Three small dials set the protection of a circuit breaker. This part covers them, so that nobody turns one by accident, yet their positions stay readable. Datum: the middle dial's centre, on the flat front of the trip unit.
- Dials: at 0 and 14 to each side, sunk below the front, each ringed by marks out to a radius of 5.8.
- Front: 52 wide, and free from 20 below the dials to 60 above them.
- Openings in the front: two slots, 2.2 wide and 4.2 high, centred 17.95 to each side and 10 below the dials. They are 7 deep and open behind. The circuit board lies 10.5 below the front.
- It may stand out by 3 mm at most.
- An electrician takes it off by hand, without tools, and puts it back.
- Indoor use; 4,000 a year.

Reading the dials through the lid calls for a clear plastic, and removal by hand for one that bends without cracking. Polycarbonate does both; an amber tint marks the lid as something to lift on purpose. It is injection moulded with its clips.

The plate is 46 wide and 33.3 high, which covers all three rings of marks. It stands only 2 proud. Its upper edge runs out to 0.8, so that little catches there. But for two recesses at its sides, the back is flat, because the dials lie below the front.

Two hooks, 1.2 thick and 4 wide, enter the slots. Behind the slots, at 7 mm, a barb of 0.5 snaps outward. Bending a hook by that much strains it by about 1.6 %, which polycarbonate takes repeatedly. A sharp root would about double the strain there, and that is too much for repeated use. So each hook has a radius of 0.6 at its root, inside and outside. That is half its thickness, and keeps the peak near 2 %. The barb's back slopes at 45°, so a pull at the edge frees it. If the lid lay flat on the front all round, no fingernail would get under it. So its back has a recess beside each hook, 1 deep and 10 long, from the hook's outer face to the side edge. The outer radius lies in this recess, because the slot leaves only 0.05 outside the hook. Two slides in the mould form the barbs, and the gate sits on the lower edge.

CAD program (FreeCAD, mm):

```python
"""Settings lid. The amber lid over the dials: square at its lower edge, running out to a long curve at the top.

The origin lies on the front of the trip unit, 96 below the middle dial's centre. The lid stands out toward -x, and z points up.
"""

import FreeCAD as App
import Part
from FreeCAD import Vector

sides = (-1, 1)  # right, left
lid_z, lid_height, lid_width = (76.7, 110), 2, 46
lid_hook_y = 19
lid_hook_z = 86
lid_hook = (1.2, 4, 7)
lid_barb = 0.5
hook_root = 0.6  # radius at the root of a hook, inside and outside
lid_recess = (1, 10)  # beside each hook, for a fingernail: depth and length


def prism(points, direction):
    """The polygon of these points, extruded along direction."""
    return Part.Face(Part.makePolygon(points + points[:1])).extrude(direction)


def edge_at(shape, point):
    """The edge of the shape whose centre is at that point."""
    return [e for e in shape.Edges if e.CenterOfMass.distanceToPoint(point) < 0.01]


low, high, land = *lid_z, 0.8
thickness, width, reach = lid_hook
depth, length = lid_recess
sunk, heel = hook_root / 2, -thickness - 2 * hook_root  # each hook has a foot in the lid's back, which carries the inner radius
hook = ((-sunk, 0), (reach, 0), (reach + lid_barb, lid_barb), (reach + 2, -lid_barb), (reach + 2, -thickness), (0, -thickness), (0, heel), (-sunk, heel))

profile = ((0, low), (0, high), (-land, high), (-lid_height, high - 3), (-lid_height, low))
lid = prism([Vector(x, -lid_width / 2, z) for x, z in profile], Vector(0, lid_width, 0))
lid = lid.makeFillet(11, edge_at(lid, Vector(-lid_height, 0, high - 3)))
lid = lid.makeFillet(1, edge_at(lid, Vector(-lid_height, 0, low)))
lid = lid.makeFillet(0.5, [e for e in lid.Edges if abs(e.CenterOfMass.y) > lid_width / 2 - 0.1 and e.CenterOfMass.x < -0.1])

hooks = []
for s in sides:  # two hooks, whose barbs let go at a pull
    points = [Vector(x, s * (lid_hook_y + out), lid_hook_z - width / 2) for x, out in hook]
    blank = prism(points, Vector(0, 0, width))
    hooks.append(blank.makeFillet(hook_root, edge_at(blank, Vector(0, s * (lid_hook_y - thickness), lid_hook_z))))
    # The recess from the hook's outer face to the side edge; its round corner is the outer radius of the root
    corners = ((-depth, lid_hook_y), (1, lid_hook_y), (1, lid_width / 2 + 1), (-depth, lid_width / 2 + 1))
    recess = prism([Vector(x, s * y, lid_hook_z - length / 2) for x, y in corners], Vector(0, 0, length))
    lid = lid.cut(recess.makeFillet(hook_root, edge_at(recess, Vector(-depth, s * lid_hook_y, lid_hook_z))))

result = lid.multiFuse(hooks).removeSplitter()
Part.show(result)
```
